A light hose has to run past a robot's wrist without meeting the swinging tool, and this rod is what it is tied to. The holder is a post 22 mm thick with an 8.1 mm cross hole and a set screw. The hole's centre is 68 mm to the side of the forearm's axis and 114 mm above it. It points forward, 37 degrees outward and 9 degrees down, and the rod can be rolled in it before clamping. The part that hangs down must stay at least 160 mm to the side of the axis and reach at least 80 mm below it. The hose may tug with 20 N at the lower end. Quantity: 200 a year.

One bend in an 8 mm bright rod is enough. The first leg runs 178 mm from the post to the corner, which brings it 68 + 178 × cos 9° × sin 37° = 174 mm to the side. The second leg is 190 mm long and turns 95 degrees. Rolled 11 degrees in the post, it hangs in a plane parallel to the forearm, so it keeps that distance all the way down. It ends about 95 mm below the axis.

A 20 N tug across the end puts 3.8 N m into the corner, or 76 MPa. At the post, bending and twist together come to about 90 MPa. The end moves about 6 mm, mostly because the first leg twists. 42CrMo4 has plenty in reserve and springs back after a harder knock.

The bend's radius is 16 mm, twice the rod's diameter. An 18 mm tail leaves 7 mm showing behind the post. The rod is blackened.

CAD program (CadQuery, mm):

```python
"""Guide rod. The origin is the centre of the post's hole, not the forearm's axis; x runs along the first leg, and the second hangs toward -z, as before the rod is tilted, splayed and rolled."""

import math
import cadquery as cq

def polar(radius, angle):
    return radius * math.cos(math.radians(angle)), radius * math.sin(math.radians(angle))


ROD_D = 8
ROD_TAIL = 18
ROD_OUT = 178
ROD_DOWN = 190
ROD_TURN = 95
ROD_BEND = 16

back, down = polar(ROD_DOWN, -ROD_TURN)
setback = ROD_BEND * math.tan(math.radians(ROD_TURN / 2))  # from the corner to each end of the bend
bend_x, bend_z = polar(setback, -ROD_TURN)

path = (
    cq.Workplane("XZ")
    .moveTo(-ROD_TAIL, 0)
    .lineTo(ROD_OUT - setback, 0)
    .tangentArcPoint((ROD_OUT + bend_x, bend_z), relative=False)
    .lineTo(ROD_OUT + back, down)
)

result = (
    cq.Workplane("YZ", origin=(-ROD_TAIL, 0, 0))
    .circle(ROD_D / 2)
    .sweep(path)
)
```
